- Supports the coil spring inside a unicycle's suspension leg and sets its preload. Heights are from the shoulder at the foot of the damper.
- Damper body: on the leg's axis, threaded M16 × 1.5 from 0 to 45 mm, then an 18 mm diameter. The rider turns the body from below.
- Spring: 30 mm outside, 19 mm inside, standing on top of this part.
- Tube around it: 31 mm bore.
- Fixed pin: 4 mm diameter, 11.5 mm from the axis, standing up to 25 mm.
- Motion: 20 mm upward from the lowest position at 0, without turning.
- Load: up to 2 kN from the spring; about 465 N at most while adjusting.
- Some oil and damp; 3,000 a year.

This is a nut that may slide but not turn. When the damper rotates, the pin holds the seat and the thread lifts it 1.5 mm a turn, so the full 20 mm takes about 13 turns.

The pin settles the height. At 25 mm, the seat's top is level with the pin's tip when lowest, so the pin never touches the spring. When highest, 5 mm of pin is still inside. The same 25 mm brings the seat up against the damper's 18 mm shoulder exactly at the end of its travel.

The outside is 30.5 mm: it carries the whole spring end and slides in the tube with 0.25 mm a side. The pin hole is 4.3 mm, for free movement.

Over 25 mm of thread, 2 kN gives only about 3 MPa of shear, so 6061-T6 is ample. It is turned, tapped and parted off the bar, drilled in a jig and anodised.

The part in CadQuery (millimetres):

```python
"""Spring seat. A nut on the damper, kept from turning by a pin: turning the damper's body from below sets the preload."""

import cadquery as cq

ADJUSTER_THREAD = 16
SPRING_SEAT_D = 30.5
SPRING_SEAT_H = 25
SEAT_PIN = 4
SEAT_PIN_X = 11.5

seat = (
    cq.Workplane("XY")
    .circle(SPRING_SEAT_D / 2)
    .circle(ADJUSTER_THREAD / 2)
    .extrude(SPRING_SEAT_H)
)
pin_hole = (
    cq.Workplane("XY")
    .center(SEAT_PIN_X, 0)
    .circle((SEAT_PIN + 0.3) / 2)
    .extrude(SPRING_SEAT_H)
)

result = seat.cut(pin_hole)
```
